- 120 a year, for the foot of a robot-cell welding positioner.
- It holds the six sockets where the cell's leads plug in, and comes off with them for repair.
- Datum: centre of the opening that it covers, 232 x 36 mm, in a flat steel wall.
- The wall has M5 threads at x = ±126, y = ±20.
- Sockets: M25 x 1.5 thread with two flats 23 mm apart. They enter from behind against a 30 mm collar, and a nut 30 mm across flats and 4 mm thick holds them in front. The threaded neck is 11 mm long.
- An earth screw with a 12 mm washer sits at x = 148; the wall is free 35 mm above and below centre.
- A tug of 500 N on any lead; spatter and dust.

Six keyed sockets in one row need holes that stop them turning while their nuts are tightened. Laser cutting makes such a hole as easily as a round one: 25.3 mm across, with flats 23.3 mm apart.

The nuts are 34.6 mm over their corners, so a pitch of 38 mm leaves 3.4 mm between them. The outline is 268 x 60 mm, enough to take four 5.5 mm screw holes outside the opening, and it stops 8 mm short of the earth washer.

The sheet is 5 mm S355. A 500 N pull at a socket 19 mm from the middle bends it with 500 × 107 × 145/252 = 31 N m. The section beside the hole, 36.7 mm wide, then sees about 200 MPa, below the steel's 355. With the 4 mm nut, 2 mm of the neck is left over. The corners are rounded 5 mm, as hands reach here.

The part in CadQuery (millimetres):

```python
"""Connector plate."""

import cadquery as cq

CLEARANCE = {3: 3.4, 5: 5.5, 6: 6.6, 8: 9, 10: 11, 12: 13.5, 16: 18, 20: 22}
PANEL_W = 268
PANEL_H = 60
PANEL_T = 5
PANEL_SCREWS = (252, 40)
SOCKET_PITCH = 38
SOCKET_THREAD = 25
SOCKET_FLAT = 11.5
SOCKET_PLAY = 0.3
SOCKET_AT = [(k - 2.5) * SOCKET_PITCH for k in range(6)]

plate = (
    cq.Workplane("XY")
    .box(PANEL_W, PANEL_H, PANEL_T, centered=(True, True, False))
    .edges("|Z")
    .fillet(5)
    .faces(">Z")
    .workplane(origin=(0, 0, PANEL_T))
    .rect(*PANEL_SCREWS, forConstruction=True)
    .vertices()
    .hole(CLEARANCE[5])
)

sockets = (
    cq.Workplane("XY")
    .pushPoints([(x, 0) for x in SOCKET_AT])
    .circle((SOCKET_THREAD + SOCKET_PLAY) / 2)
    .extrude(PANEL_T)
    .intersect(
        cq.Workplane("XY").box(
            PANEL_W, 2 * SOCKET_FLAT + SOCKET_PLAY, PANEL_T, centered=(True, True, False)
        )
    )
)

result = plate.cut(sockets)
```
